Two sets of hanging flat cables are pulled along by a travelling hoist, and this part carries both of their end clamps. The clamps sit 140 mm apart along the cable track, each with two M6 threads 48 mm apart across it, and their tops lie level with the top of the arm that tows them. That arm is a 50 mm square tube which ends 50 mm short of the track's centreline, close to the first clamp. It comes in at 40° to square across the track, from the side away from the second clamp, and its end is cut parallel to the track. Each clamp may pull or weigh 100 N. The place is wet and corrosive, and 40 are made a year.

Since the clamps and the arm share one level, a single flat plate on top of them all is enough. It measures 140 mm across the track by 220 mm along it, which leaves 40 mm beyond each clamp's centre.

Across the track it reaches 40 mm past the centreline on one side and 100 mm on the other. The arm ends 50 mm from the line, so the last 50 mm laps the tube, which slants out under the plate's corner, and gives room for the weld.

Four 6.6 mm holes take the clamps' screws from above. The centres of the inner pair lie 26 mm from the arm's end, so the clamps can be changed without touching the weld.

The plate is laser cut from 6 mm stainless 304, with no bend, and painted once it is welded to the arm.

The part in CadQuery (millimetres):

```python
"""Tow plate."""

import cadquery as cq

PLATE_T = 6
CLEAR = {4: 4.5, 5: 5.5, 6: 6.6, 8: 9, 10: 11, 12: 13.5, 16: 17.5, 18: 18.5, 20: 20.5, 22: 22.5}
FRAME_TUBE = (50, 60)
TRACK_X = -1000
MAST_X = -1125
SADDLE_HOLE = 24
SADDLE_PLATE = (40, 80)  # overhang past the track, and width
TOW_PITCH = 140
BOTH = (1, -1)


def saddle_carrier(*saddles):
    past, width = SADDLE_PLATE
    length = past + TRACK_X - MAST_X - FRAME_TUBE[0] / 2
    return (
        cq.Workplane("XY", origin=(-past, saddles[-1] / 2, 0))
        .box(length, width + saddles[-1], PLATE_T, centered=(False, True, False))
        .edges("|Z")
        .fillet(2)
        .faces(">Z")
        .workplane(origin=(0, 0, 0))
        .pushPoints([(s * SADDLE_HOLE, y) for s in BOTH for y in saddles])
        .hole(CLEAR[6])
    )


result = saddle_carrier(0, TOW_PITCH)
```
